A submersible's entry tower passes through the top of its pressure hull. The large opening weakens the shell there, and this part has to make that good.

- Hull: a steel cylinder, 825 mm outside radius, 20 mm wall. The opening will be cut to suit the part.
- Tower: a tube of 846 mm outside diameter, square to the hull's axis. Its lower end lies 640 mm above that axis. It is pushed through from above and then welded.
- Sea pressure 4.0 MPa outside, air inside.
- Headroom: nothing below 600 mm above the axis. The outer casing begins 1,000 mm above it.
- Everything is welded steel, painted.
- One a year.

The opening takes away hull wall that carried hoop load, so I put the same section back beside it. A ring round the tower does this without thickening the whole shell.

The ring is 30 mm S355 plate, rolled and seam-welded, 310 mm high. At 907.6 mm outside, it removes 907.6 × 20 = 18,150 mm² from the lengthwise section. Its own two cut faces return 2 × 30 × 310 = 18,600 mm², before the tower's wall is counted.

Its bore is 847.6 mm, 0.8 mm of radius more than the tower, so the tube slides in; the weld fills what gap remains.

The lower edge lies level with the tower's, 640 mm above the axis. Beside the tower the hull's inner face has dropped to 665 mm, so the ring reaches at least 25 mm inside it all round and can be welded from both faces. The top stands at 950 mm, under the casing.

For a single piece, rolling needs no tooling.

The model, in OpenSCAD:

```openscad
// Tower collar. z runs up from its lower edge, which lies 640 mm above the hull's axis.

$fn = 360;

FIT_UP = 0.8;  // on the radius, where a ring slides along a rolled shell; it lies against one side, and the weld fills the gap on the other
SMALL_HATCH_BORE = 600;
COAMING_T = 30;
COAMING_LAP = 93;
COAMING_OUT = COAMING_LAP + COAMING_T;
SMALL_COAMING_D = SMALL_HATCH_BORE + 2 * COAMING_OUT;
TOWER_COLLAR_D = SMALL_COAMING_D + 2 * (FIT_UP + COAMING_T);
TOWER_COLLAR_H = 310;  // it makes good the shell that the tower cuts away: 115 MPa round the opening at 400 m

outside = TOWER_COLLAR_D;
inside = TOWER_COLLAR_D - 2 * COAMING_T;
height = TOWER_COLLAR_H;

linear_extrude(height = height)
    difference() {
        circle(d = outside);
        circle(d = inside);
    }
```
